This piece is the nut of a hand-turned paste syringe, and the grip for the hand that holds it still. Take its rear face as zero, forward positive.

The spindle enters from behind: single-start right-hand thread, pitch 2.1 mm, crest Ø5.7 with 0.4 mm radius, root Ø4, flanks 35° from square to the axis. Its Ø3.9 head must pass through first.

The barrel is pushed in from the front and must lock for good. Its tail starts at 5.1. Five lugs, Ø10.6, have square front faces at 7.2, with 1.4 mm slots between them. Ahead of the lugs it is Ø9.1, widening to Ø11.3 at 13.7 and straight to 15.2.

Thrust between spindle and barrel is 150 N, briefly 300 N; torque is 0.2 N·m. Gloved hands, 4 to 30 °C. We make 500,000 a year in moulds that open straight, with no unscrewing cores.

Acetal suits both a sliding thread and snap fingers. Injection moulding with a straight pull allows one turn of thread, 345°, shaped by two pins meeting along its crest. At 300 N the ridge's root shears at 300 / 27.6 mm² = 11 MPa. The Ø6 bore round it guides the spindle's crest.

Five fingers, 1 mm thick, run rearward from the front wall and end at 7.2, behind which the lugs lock. They lean inward, so thrust closes them. The hub is Ø8.6, inside the fingers' Ø9 tips, so the mould can reach those tips from the rear. It is 4.6 mm long, which lets the barrel overtravel by 0.5 mm while the fingers drop.

Five ribs carry the hub, grip the barrel and key into its slots. The seat is 0.1 mm smaller in diameter than the barrel. Outside, Ø18.2 with ten flutes 0.6 mm deep gives grip; the flutes run along the draw.

The model, in FreeCAD:

```python
"""Collar. A fluted shell whose ribs carry the threaded hub and grip the barrel. Origin: its rear face."""

import FreeCAD as App
import Part
from FreeCAD import Vector
from math import asin, cos, degrees, radians, sin, tan

FIT = 0.1  # how far the ridge and the gate's stub sink into their walls; also shapes the flare at the fingers' roots
CORNER_R = 0.4  # inside corners
LEAD_IN = 0.4  # chamfers
SCAR_D, SCAR_H = 0.9, 0.05  # what is left where the tunnel gate shears off
PITCH = 2.1
CREST_D, ROOT_D = 5.7, 4
FLANK, CREST_R = 35, 0.4
THREAD_PLAY = 0.15  # a side, in the collar
EXPOSED = 60.8  # thread behind the collar when the syringe is full
RUN_OUT = 0.8
COLLAR_D, COLLAR_L, COLLAR_R = 18.2, 15.3, 0.6
COLLAR_DRAFT = 0.6  # narrows toward its rear
FLUTES, FLUTE_R, FLUTE_DEPTH = 10, 1.3, 0.6
FLUTE_TURN = 15  # first flute, above the side
COLLAR_GATE = (12, -41)  # along, round
NUT_D, NUT_L = 8.6, 4.6  # the hub, whose bore guides the thread's crest
NUT_TURN = 345  # one turn of thread leaves a mould without an unscrewing core
POCKET_D, FRONT_T = 15, 1.6  # cored from the rear, up to the front wall
RIBS, RIB_T = 5, 1.1  # one behind every other flute
FINGER_T, FINGER_TIP_W, FINGER_ROOT_W = 1, 3.2, 3.8  # snap fingers, between the ribs
SEAT_D, WAIST_D, TAIL_TAPER = 11.2, 9, 3
LUG_L = 2.1
OVERTRAVEL = 0.5  # lets the fingers drop in, whose tips swing rearward as they open
BARREL_AT = NUT_L + OVERTRAVEL
WAIST_AT = BARREL_AT + LUG_L
SEAT_AT = COLLAR_L - FRONT_T
RIB_TURN = -90 - FLUTE_TURN
FINGER_TURN = RIB_TURN + 180 / RIBS
NUT_BORE = CREST_D + 2 * THREAD_PLAY
ORIGIN, AXIS = Vector(0, 0, 0), Vector(0, 0, 1)


def slope(angle):
    return tan(radians(angle))


def polar(radius, angle, height=0):
    return Vector(radius * cos(radians(angle)), radius * sin(radians(angle)), height)


def section(points):
    """A closed wire through points given as radius and height."""
    return Part.makePolygon([Vector(r, 0, z) for r, z in points + points[:1]])


def polar_array(shape, start, count):
    return [shape.rotated(ORIGIN, AXIS, start + 360 / count * i) for i in range(count)]


def seat():
    """The seat's outline from its tail to its band."""
    return [(WAIST_D / 2 - (WAIST_AT - NUT_L) * slope(TAIL_TAPER), NUT_L), (WAIST_D / 2, WAIST_AT), (SEAT_D / 2, SEAT_AT)]


def flank_apex(play=0):
    """Radius at which the two flanks of the spindle's ridge would meet."""
    return CREST_D / 2 - CREST_R + (CREST_R + play) / sin(radians(FLANK))


def nut_ridge():
    """The collar's thread, which fills the spindle's groove but for the play."""
    crest, foot = ROOT_D / 2 + THREAD_PLAY, NUT_BORE / 2 + FIT
    tip, base = (PITCH / 2 - (flank_apex(THREAD_PLAY) - r) * slope(FLANK) for r in (crest, foot))
    rise = PITCH * NUT_TURN / 360
    start = (NUT_L - rise) / 2
    path = Part.Wire(Part.makeHelix(PITCH, rise, crest))
    profile = section([(crest, -tip), (foot, -base), (foot, base), (crest, tip)])
    ridge = path.makePipeShell([profile], True, True)
    # in the middle of its hub and in step with the spindle
    turn = 360 * (start + EXPOSED - RUN_OUT) / PITCH
    return ridge.rotated(ORIGIN, AXIS, turn).translated(Vector(0, 0, start))


def gate_scar(radius, along, turn):
    """The stub of a gate, on a wall of that radius."""
    stub = Part.makeCylinder(SCAR_D / 2, FIT + SCAR_H, Vector(radius - FIT, 0, along), Vector(1, 0, 0))
    return stub.rotated(ORIGIN, AXIS, -90 - turn)


def finger():
    """It points rearward from the front wall, so that the thrust presses it lengthwise and into the barrel's waist."""
    tip, root = seat()[1:]
    back = root[0] + FINGER_T
    corners = [
        (-FINGER_TIP_W / 2, WAIST_AT),
        (FINGER_TIP_W / 2, WAIST_AT),
        (FINGER_ROOT_W / 2, SEAT_AT),
        (-FINGER_ROOT_W / 2, SEAT_AT),
    ]
    width = Part.Face(Part.makePolygon([Vector(0, y, z) for y, z in corners + corners[:1]]))
    width = width.extrude(Vector(COLLAR_D / 2, 0, 0))
    profile = section([tip, (tip[0] + FINGER_T, WAIST_AT), (back - FIT, SEAT_AT - CORNER_R), (back + FIT, SEAT_AT), root])
    ring = Part.Face(profile).revolve(ORIGIN, AXIS, 360)
    # the ring's seam lies opposite the finger
    return ring.rotated(ORIGIN, AXIS, 180).common(width)


def pocket_outline(inset, height):
    """The rounded outline of the pocket between two ribs, centred on X and drawn in by the inset."""
    half = 180 / RIBS
    side = half + 90  # toward the rib
    outer, inner = POCKET_D / 2 - CORNER_R, NUT_D / 2 + CORNER_R
    outer_turn, inner_turn = (half - degrees(asin((RIB_T / 2 + CORNER_R) / r)) for r in (outer, inner))
    corners = []
    for radius, turn, start, end in (
        (outer, outer_turn, outer_turn, side),
        (inner, inner_turn, side, 180 + inner_turn),
        (inner, -inner_turn, 180 - inner_turn, 360 - side),
        (outer, -outer_turn, 360 - side, 360 - outer_turn),
    ):
        centre = polar(radius, turn, height)
        corners.append([centre + polar(CORNER_R - inset, angle) for angle in (start, (start + end) / 2, end)])
    a, b, c, d = corners
    curves = [
        Part.Arc(*a),
        Part.LineSegment(a[2], b[0]),
        Part.Arc(*b),
        Part.Arc(b[2], Vector(NUT_D / 2 + inset, 0, height), c[0]),
        Part.Arc(*c),
        Part.LineSegment(c[2], d[0]),
        Part.Arc(*d),
        Part.Arc(d[2], Vector(POCKET_D / 2 - inset, 0, height), a[0]),
    ]
    return Part.Wire([curve.toShape() for curve in curves])


front, taper = COLLAR_D / 2, COLLAR_L * slope(COLLAR_DRAFT)
arm, ridge = finger(), nut_ridge()

outline = [
    (NUT_BORE / 2, 0),
    (front - taper, 0),
    (front, COLLAR_L),
    (SEAT_D / 2 + LEAD_IN, COLLAR_L),
    (SEAT_D / 2, COLLAR_L - LEAD_IN),
    *reversed(seat()),
    (NUT_BORE / 2, NUT_L),
]
wall = Part.Face(section(outline)).revolve(ORIGIN, AXIS, 360)
wall = wall.makeFillet(COLLAR_R, [e for e in wall.Edges if e.BoundBox.XLength > POCKET_D])
wall = wall.rotated(ORIGIN, AXIS, FINGER_TURN)  # its seam runs along a flute

flute = Part.makeCone(FLUTE_R, FLUTE_R - taper, COLLAR_L, Vector(front - taper + FLUTE_R - FLUTE_DEPTH, 0, 0))
flutes = polar_array(flute, RIB_TURN, FLUTES)

pocket = Part.makeLoft([pocket_outline(0, 0), pocket_outline(SEAT_AT * slope(COLLAR_DRAFT), SEAT_AT)], True, True)
pockets = polar_array(pocket, FINGER_TURN, RIBS)

fingers = polar_array(arm, FINGER_TURN, RIBS)

scar = gate_scar(front - taper + COLLAR_GATE[0] * slope(COLLAR_DRAFT), *COLLAR_GATE)

collar = wall.cut(flutes).cut(pockets).fuse(fingers + [ridge, scar]).removeSplitter()

result = collar
Part.show(result)
```
